In a tomato gripper two fingers swing on upright 4 mm pins, which stand in a 4 mm base plate 21 mm either side of the middle and reach 36 mm above it; this part holds their upper ends. Each pin takes up to 50 N, 15 mm above the plate. The fingers' tops are 30 mm above the plate, and their belts leave 10 mm free on each side of the middle; the gears below the belts, 3.5 to 8.5 mm above the plate, leave only 8.2 mm. Along the gripper there is room from 12 mm behind the pins to 19 mm ahead, and a 2 mm lead lies on the plate along the middle. The housing rests on the part 36.3 mm above the plate, with M3 screws in line with the pins, 14.5 mm from the middle. It must come off to change belts; juice gets everywhere, and 20 are made yearly.

Held only at the plate, a pin would bend under 50 N x 15 mm = 0.75 N m, or 119 MPa. With its top held as well this at least halves, and the belts stay parallel.

The only free way up is between the belts, so the part is a T: a post 15 mm wide and a 6 mm bar across both fingers, 0.3 mm above their tops. Its constant section is milled from the side in 6061-T6, with 5.5 mm radii where post meets bar.

The pins' 4.02 mm holes are reamed right through the bar, so it slides on and off from above. Two M3 threads beside them take the housing. Four more, 8 mm deep, in the post's foot take screws from under the plate, spread 12 x 9 mm so that the post can't rock. A 3 x 3 mm groove under the foot lets the lead through.

The model, in build123d:

```python
"""Pin bridge. Its origin lies on the plate's top, in the middle and 24 mm behind the pins; x points ahead, z up."""

from functools import cache
from build123d import *

PIN_X = 24
PIN_Y = 21
PIN_HOLE = 4.02
BRIDGE_X, BRIDGE_HALF, BRIDGE_Z, BRIDGE_T, BRIDGE_GROOVE = (16, 39), 7.5, 30.3, 6, 3  # it holds the pins' upper ends
BRIDGE_FEET = [(x, y) for x in (23, 35) for y in (-4.5, 4.5)]
BRIDGE_SCREWS = [(PIN_X, y) for y in (-14.5, 14.5)]
PITCH = {1.6: 0.35, 2.5: 0.45, 3: 0.5, 4: 0.7, 5: 0.8, 6: 1, 8: 1.25, 10: 1.5, 12: 1.75, 16: 2}
Z = Vector(0, 0, 1)
CUT = Mode.SUBTRACT
BOTH = (-1, 1)
ON_BASE = (Align.CENTER, Align.CENTER, Align.MIN)


def aim(point, up, along=None):
    """A place at point whose z points up, and whose x points along."""
    return Location(Plane(origin=point, z_dir=up, x_dir=along))


def at_height(points, z):
    return [(x, y, z) for x, y in points]


def slab(x0, x1, y0, y1, z0, z1, mode=Mode.ADD, radius=0):
    """A box between limits, its upright edges rounded by radius."""
    extrude(outline([(x0, y0), (x1, y0), (x1, y1), (x0, y1)], Plane.XY.offset(min(z0, z1)), radius), abs(z1 - z0), dir=Z, mode=mode)


def outline(points, plane=Plane.XY, radius=0):
    with BuildSketch(plane) as sketch:
        with BuildLine():
            Polyline(*points, close=True)
        make_face()
        if radius:
            fillet(sketch.vertices(), radius)
    return sketch.sketch


def bore(d, depth, points, way=-Z, mode=CUT):
    with Locations(*[aim(p, way) for p in points]):
        Cylinder(d / 2, depth, align=ON_BASE, mode=mode)


def tapped(m, depth, points, way=-Z):
    """A blind thread, its core drilled three pitches deeper."""
    bore(m, depth, points, way)
    bore(round(m - PITCH[m] + 0.01, 1), depth + 3 * PITCH[m], points, way)


PINS = [(PIN_X, s * PIN_Y) for s in BOTH]
BRIDGE_TOP, BRIDGE_TAP = BRIDGE_Z + BRIDGE_T, 8


@cache
def make_pin_bridge():
    rear, front = BRIDGE_X
    half = [(BRIDGE_HALF, 0), (BRIDGE_HALF, BRIDGE_Z), (PIN_Y + 6, BRIDGE_Z), (PIN_Y + 6, BRIDGE_TOP)]
    with BuildPart() as bridge:  # a post between the belts, with a bar over both fingers
        with BuildSketch(Plane.YZ.offset(rear)) as section:
            Polygon(*half, *[(-y, z) for y, z in half[::-1]], align=None)
            fillet([v for v in section.vertices() if abs(v.X) < PIN_Y and v.Y > 0], 5.5)
        extrude(amount=front - rear)
        slab(rear, front, -BRIDGE_GROOVE / 2, BRIDGE_GROOVE / 2, 0, BRIDGE_GROOVE, CUT)  # for the lead that lies on the plate
        tapped(3, BRIDGE_TAP, at_height(BRIDGE_FEET, 0), Z)
        bore(PIN_HOLE, BRIDGE_T, at_height(PINS, BRIDGE_TOP))
        bore(3, BRIDGE_T, at_height(BRIDGE_SCREWS, BRIDGE_TOP))
    return bridge.part


result = make_pin_bridge()
```
